- Datum: underside of a robot's board, 14.4 above the floor; z is up.
- The cup hangs there and holds a free-rolling 12 mm steel ball, centre at z = −7.6.
- Four 3 mm steel balls roll on top of it, centres at radius 5.75 and z = −2.8, on the diagonals.
- A closing piece, 2.3 thick, lies against the board and takes the vertical load through its own sockets. It is a 12.4 disc with four diagonal arms, 4.0 wide to radius 7.0, and on each a tongue 2.3 wide to radius 7.8, 1.7 thick at its end.
- Board holes: 2.2 dia at x = ±8; the board is 1.6 thick.
- Side load on the ball: up to 5 N, when it jams against an edge.
- Nothing may fall out or wedge when the robot is lifted.
- Floor dust and hair. Mat edges are 1 mm high.
- Needed: 10,000 a year.

All balls load from the board side, so one open-topped moulding can hold them. Acetal suits it: it slides well on steel and takes tapping screws. The mould parts at the board face.

The socket has 0.15 of play round the large ball and closes to a mouth of 10.9 mm, too small for a 12 mm ball. The cup ends 3.2 above the floor, well over a mat's edge.

Each small ball has a pocket with a round floor and 0.1 of play, so it stays up in place when the large ball drops. Outside the pocket, where only 0.6 mm of wall would remain, a 2.4 mm window opens. The closing piece's tongue fills the window's top.

Recesses 2.3 deep give the arms shoulders to lie on. Two lugs, 8 deep, have 1.6 mm pilot holes 5.5 deep. A 2 × 6 tapping screw through the board bites 4.4 mm.

CAD program (CadQuery, mm):

```python
"""Caster cup."""

import math
import cadquery as cq

DRAFT = 1
FINE_DRAFT = 0.6
BOARD_Z = 14.4  # underside above the floor
LEAD_IN = 0.3
BALL_D = 12
BALL_LIFT = 0.8  # the tyres still bear when a ball stands on a 1.4 edge
BALL_Z = BALL_LIFT + BALL_D / 2 - BOARD_Z
BALL_PLAY = 0.15
SMALL_BALL_D = 3
CONTACT_ANGLE = 40  # above the level, from the large ball to a small one and on to its socket
BALL_CENTRES = (BALL_D + SMALL_BALL_D) / 2
CUP_R, CUP_H, CUP_EDGE = 7.9, 11.2, 1.2
CUP_BORE_R, CUP_MOUTH_R = 6.3, 5.45
WINDOW_W = 2.4
WINDOW_END = 6.6
CASTER_SCREW_X = 8
LUG_R, LUG_H, LUG_EDGE = 2.8, 8, 0.7
PILOT_D, PILOT_DEEP = 1.6, 5.5
SEAT_T = 2.3
KEY_W, KEY_R = 4.2, 7.1  # the seat's arms, which lie on shoulders in the cup
POCKET_PLAY = 0.1  # round the small balls
POCKET_R = SMALL_BALL_D / 2 + POCKET_PLAY


def polar(r, angle):
    return cq.Vector(r * math.cos(math.radians(angle)), r * math.sin(math.radians(angle)))


SMALL_BALL_AT = cq.Vector(0, BALL_Z) + polar(BALL_CENTRES, CONTACT_ANGLE)  # radius and height
POCKET_AT = SMALL_BALL_AT - polar(POCKET_PLAY, CONTACT_ANGLE)  # so that a small ball bears straight opposite the large one, and cannot wedge


def cross(width, r):
    return (
        cq.Sketch()
        .rect(3 * r, width, 45)
        .rect(3 * r, width, -45)
        .circle(r, mode="i")
        .clean()
    )


lean, socket = math.tan(math.radians(DRAFT)), BALL_D / 2 + BALL_PLAY

# screw lugs
lugs = (
    cq.Workplane("XY")
    .slot2D(2 * CASTER_SCREW_X + 2 * LUG_R, 2 * LUG_R)
    .extrude(-LUG_H, taper=DRAFT)
    .faces("<Z")
    .edges()
    .fillet(LUG_EDGE)
)
cup = (
    cq.Workplane("XY")
    .circle(CUP_R)
    .extrude(-CUP_H, taper=DRAFT)
    .faces("<Z")
    .edges()
    .fillet(CUP_EDGE)
    .union(lugs)
)

# socket; its lip keeps the ball in
lip_angle = math.degrees(math.acos(CUP_MOUTH_R / socket))
lip = CUP_MOUTH_R, BALL_Z - math.sqrt(socket**2 - CUP_MOUTH_R**2)
arc_middle = cq.Vector(0, BALL_Z) + polar(socket, -lip_angle / 2)
bore = (
    cq.Workplane("XZ")
    .moveTo(*lip)
    .lineTo(CUP_MOUTH_R, -CUP_H)
    .lineTo(0, -CUP_H)
    .lineTo(0, 0)
    .lineTo(CUP_BORE_R + LEAD_IN, 0)
    .lineTo(CUP_BORE_R, -LEAD_IN)
    .lineTo(CUP_BORE_R, -SEAT_T)
    .lineTo(socket, BALL_Z)
    .threePointArc((arc_middle.x, arc_middle.y), lip)
    .close()
    .revolve(360, (0, 0), (0, 1))
)
cup = cup.cut(bore)

# windows, open to the board, where the seat closes them
cup = (
    cup.polarArray(CUP_BORE_R, 45, 360, 4)
    .rect(2 * WINDOW_W, WINDOW_W + lean * WINDOW_END)
    .cutBlind(-WINDOW_END, taper=FINE_DRAFT)
)

# room for the seat's arms
seat_room = cq.Workplane("XY").placeSketch(cross(KEY_W, KEY_R)).extrude(-SEAT_T, taper=DRAFT)
cup = cup.cut(seat_room)

# pockets, whose round floors keep the small balls up in their sockets
pocket = (
    cq.Workplane("XZ")
    .moveTo(0, POCKET_AT.y - POCKET_R)
    .threePointArc(
        (POCKET_R * math.sqrt(0.5), POCKET_AT.y - POCKET_R * math.sqrt(0.5)),
        (POCKET_R, POCKET_AT.y),
    )
    .lineTo(POCKET_R - lean * POCKET_AT.y, 0)
    .lineTo(0, 0)
    .close()
    .revolve(360, (0, 0), (0, 1))
)
pockets = (
    cq.Workplane("XY")
    .polarArray(POCKET_AT.x, 45, 360, 4)
    .eachpoint(lambda loc: pocket.val().moved(loc))
)
cup = cup.cut(pockets)

cup = cup.pushPoints([(-CASTER_SCREW_X, 0), (CASTER_SCREW_X, 0)]).hole(PILOT_D, PILOT_DEEP)

result = cup
```
